80,000 a year of one small knob, for a sewing box that the buyer paints. Four go on each box: two lift lids and two pull out stacks of trays, at up to 15 N.

The knob sits on a flat wooden face, and that face is the datum. A 3 mm countersunk wood screw comes through it on the knob's axis, reaching 11.3 mm beyond the face on the lids and 12.3 mm on the trays. On the trays, a lid folded back comes down to 9.4 mm from the knob's axis, so nothing may stand out further than that.

Fingers need something to hook behind, since the pull is straight off the face. It must have no sharp edges.

A 15 N straight pull calls for an undercut and a sound thread. I turn the knob from maple rod, which is hard enough to hold a screw in a small neck and can be painted. At this number an automatic lathe makes it foot outward, so that the pilot is drilled in the same chucking, parts it off at the crown, and tumbling smooths it.

It is 16 mm across and 19 mm high. The 8 mm radius passes the folded lid with 1.4 mm to spare. The neck narrows to 11 mm about 6 mm above the face, so fingertips get 2.5 mm to pull behind.

The profile is four arcs that run into each other: crown 10 mm, belly 6, cove 4 and a 1.5 mm bead at the foot. The open cove lets a round-nosed tool in. The foot flares back to 16 mm, to sit steadily on its face.

One pilot, 2 mm across and 13 mm deep, serves both screw depths. It leaves 4.5 mm of wood round it at the neck and 6 mm under the crown.

The part in FreeCAD (millimetres):

```python
"""Knob."""

import FreeCAD as App
import Part
from FreeCAD import Vector
from math import sqrt

KNOB_D, KNOB_H, KNOB_NECK = 16, 19, 11
CROWN_R, BELLY_R, COVE_R, BEAD_R = 10, 6, 4, 1.5  # four arcs that run into each other
PILOT_D = 2
KNOB_PILOT = 13


def arc(centre, radius, start, end):
    """The shorter arc about centre, from the direction start to the direction end."""
    start, end = Vector(start).normalize(), Vector(end).normalize()
    mid = (start + end).normalize()
    return Part.Arc(
        centre + start * radius, centre + mid * radius, centre + end * radius
    ).toShape()


def knob_outline():
    """From the crown to the foot's rim, as radius and height."""
    crown = Vector(0, 0, KNOB_H - CROWN_R)
    belly_x, cove_x = KNOB_D / 2 - BELLY_R, KNOB_NECK / 2 + COVE_R
    belly = Vector(belly_x, 0, crown.z + sqrt((CROWN_R - BELLY_R) ** 2 - belly_x ** 2))
    cove = Vector(cove_x, 0, belly.z - sqrt((BELLY_R + COVE_R) ** 2 - (cove_x - belly_x) ** 2))
    bead_x = KNOB_D / 2 - BEAD_R
    bead = Vector(bead_x, 0, cove.z - sqrt((COVE_R + BEAD_R) ** 2 - (cove_x - bead_x) ** 2))
    return [
        arc(crown, CROWN_R, Vector(0, 0, 1), belly - crown),
        arc(belly, BELLY_R, belly - crown, cove - belly),
        arc(cove, COVE_R, belly - cove, bead - cove),
        arc(bead, BEAD_R, cove - bead, Vector(1, 0, 0)),
    ]


outline = knob_outline()
foot = Part.makePolygon([
    outline[-1].Vertexes[-1].Point,
    Vector(KNOB_D / 2, 0, 0),
    Vector(0, 0, 0),
    Vector(0, 0, KNOB_H),
])
profile = Part.Face(Part.Wire(outline + foot.Edges))
knob = profile.revolve(Vector(0, 0, 0), Vector(0, 0, 1), 360)
pilot = Part.makeCylinder(PILOT_D / 2, KNOB_PILOT)

result = knob.cut(pilot)
Part.show(result)
```
